The battery connector of a spray drone sits on a landing leg, an 18 mm tube. Make the part that houses it and forms the outer half of the clamp round the leg.

Datum: the leg's axis at the holder's middle; x outward, y forward, z along the leg. The plug lies on the tube, from x = 9 to 27. It is 32 mm wide along z and faces rearward, from y = -19 to 3. A rib, 3 x 20 mm, stands 2 mm out of its outer face at y = -8. Behind it two sleeved solder cups, 17 mm apart, run to y = 11. Their 8 mm leads should leave forward, 11 mm apart.

The other clamp half has M3 holes at y = ±15, z = ±23.5. Allow 100 N of push and pull on the plug. It carries 150 A, so a hot contact mustn't set the holder alight. A fitting on the leg begins at z = 33. 3,000 a year.

A bad contact at 150 A gets hot, so the nylon is a flame-retardant V0 grade of PA6-GF30.

The plug drops into a pocket that is open toward the leg, and the leg then shuts it in. No screw touches the plug.

- Pushing a battery in drives the plug forward onto shoulders at y = 3.1, where the pocket narrows to the cups.
- Pulling loads the plug's rib, which stands in a 3.2 x 20.2 mm slot through the roof.
- Further forward the pocket narrows again and brings the leads together to 11 mm.
- The hood stops at y = -17 at its roof and about -18 near the leg, so the plug's mouth stands 1 to 2 mm proud of it.

The clamp half is 57 mm long, with ears at both ends for the four screws. It ends 0.5 mm short of the leg's middle, so the halves pinch the tube before they meet. All of it forms in a straight pull. The hood's open ends lean by 3 degrees, where core and cavity close on each other.

The model, in build123d:

```python
"""Plug holder."""

import math
from build123d import *

DRAFT = 1.0  # walls and bosses of mouldings
RIB_DRAFT = 0.6  # ribs and cored holes
SHUT_OFF = 3  # edges along which a mould's core shuts on its cavity
M3_CLEAR = 3.4
SIDES = (1, -1)
CORNERS = [(1, 1), (-1, 1), (-1, -1), (1, -1)]
LEAD_D = 8
LEG_D = 18
FITTING_D = 23
HOLDER_LENGTH = 57
HOLDER_FLANGE = 4
HOLDER_EAR, HOLDER_MOUTH = 23.5, -17
HOLDER_SCREWS = [(s * 15, t * HOLDER_EAR) for s, t in CORNERS]
PLUG_WIDTH = 32
PLUG_HEIGHT = 18
PLUG_BACK = 3
PLUG_PITCH = 17
PLUG_RIB = -8
PLUG_CUPS = 11
HOLDER_KNEE, HOLDER_END, LEAD_PITCH = 16, 28, 11  # where the leads begin to close up, where they leave, and how far apart
HOLDER_TOP = LEG_D / 2 + PLUG_HEIGHT + 2.5


def lean(length, draft=DRAFT):
    """How far a drafted wall moves sideways over that length."""
    return abs(length) * math.tan(math.radians(draft))


def rectangle(x0, x1, y0, y1):
    return [(x0, y0), (x1, y0), (x1, y1), (x0, y1)]


def both_sides(half):
    """A whole outline from its right half, which runs from the rear to the front."""
    return [*half, *((-x, y) for x, y in reversed(half))]


def inset(outline, by):
    """An anticlockwise outline with its sides moved inward, all alike or each by its own amount."""
    amounts, corners = by if isinstance(by, list) else [by] * len(outline), []
    for k, at in enumerate(outline):
        a = (Vector(at) - Vector(outline[k - 1])).normalized()
        b = (Vector(outline[(k + 1) % len(outline)]) - Vector(at)).normalized()
        corner = Vector(at) + (b * amounts[k - 1] - a * amounts[k]) / a.cross(b).Z
        corners.append((corner.X, corner.Y))
    return corners


def faceted(*levels, plane=Plane.XY):
    """A loft with flat faces through levels of (outline, z)."""
    rings = [[plane.from_local_coords((x, y, z)) for x, y in outline] for outline, z in levels]
    walls = [(a[k - 1], a[k], b[k], b[k - 1]) for a, b in zip(rings, rings[1:]) for k in range(len(a))]
    return Solid(Shell([Face(Wire.make_polygon(corners)) for corners in (rings[0], rings[-1], *walls)])).fix()


def drafted(outline, z0, z1, draft=DRAFT, plane=Plane.XY):
    """An outline drawn at z0 and extruded to z1; it narrows by the draft on its way."""
    return faceted((outline, z0), (inset(outline, lean(z1 - z0, draft)), z1), plane=plane)


def peg(d, z0, z1, at=(0, 0), draft=DRAFT, plane=Plane.XY):
    """A boss or a cored hole, d across at z0, that narrows by the draft toward z1."""
    foot = Plane(plane.from_local_coords((*at, z0)), x_dir=plane.x_dir, z_dir=plane.z_dir * (z1 - z0))
    if not draft:
        return Solid.make_cylinder(d / 2, abs(z1 - z0), foot)
    return Solid.make_cone(d / 2, d / 2 - lean(z1 - z0, draft), abs(z1 - z0), foot)


def hole(d, z0, z1, at=(0, 0), plane=Plane.XY):
    return peg(d, z0, z1, at, 0, plane)


def cut(*tools):
    add(list(tools), mode=Mode.SUBTRACT)


ALONG_X = Plane.YZ  # sketches in y and z, extruded along +x


def holder_half():
    """Half of the clamp round a leg, on the +x side, with a screw ear at each corner."""
    half = HOLDER_LENGTH / 2
    with BuildPart() as shell:
        add(hole(FITTING_D, -half, half))
        split(bisect_by=ALONG_X.offset(0.5))
        add([drafted(rectangle(-19, 19, t * HOLDER_EAR - 5, t * HOLDER_EAR + 5), 0.5, HOLDER_FLANGE, plane=ALONG_X) for t in SIDES])
        cut(hole(LEG_D, -half - 1, half + 1), *(hole(M3_CLEAR, 0, 9, at, ALONG_X) for at in HOLDER_SCREWS))
    return shell.part


def holder_pocket():
    """Room for the battery plug, its sleeved solder cups and its two leads, open toward the leg."""
    half, top = PLUG_WIDTH / 2 + 0.1, LEG_D / 2 + PLUG_HEIGHT + 0.05
    cups, leads = (PLUG_PITCH + LEAD_D) / 2 + 0.7, (LEAD_PITCH + LEAD_D) / 2 + 0.5
    side = [(half, -25), (half, PLUG_BACK + 0.1), (cups, PLUG_BACK + 0.1), (cups, HOLDER_KNEE), (leads, HOLDER_END), (leads, HOLDER_END + 4)]
    return drafted([(y, z) for z, y in reversed(both_sides(side))], top, 0, -RIB_DRAFT, ALONG_X)


def holder_hood():
    """The hood over the plug, as a solid."""
    half, top = PLUG_WIDTH / 2 + 2.6, HOLDER_TOP
    side = [(half, HOLDER_MOUTH), (half, PLUG_BACK + 4), (16, PLUG_CUPS), (15.7, HOLDER_KNEE + 1), (12.5, HOLDER_END)]
    roof = [(y, z) for z, y in reversed(both_sides(side))]
    drafts = [*[RIB_DRAFT] * (len(side) - 1), SHUT_OFF] * 2  # its two open ends lean more
    return faceted((roof, top), (inset(roof, [-lean(top - 0.5, draft) for draft in drafts]), 0.5), plane=ALONG_X)


with BuildPart() as holder:
    add(holder_hood())
    chamfer(holder.faces().sort_by(Axis.X)[-1].edges(), 1)
    add(holder_half())
    cut(holder_pocket(), hole(LEG_D, -HOLDER_LENGTH, HOLDER_LENGTH))
    cut(drafted(rectangle(PLUG_RIB - 1.6, PLUG_RIB + 1.6, -10.1, 10.1), HOLDER_TOP - 3, HOLDER_TOP + 1, -DRAFT, ALONG_X))  # takes the plug's rib

result = holder.part
```
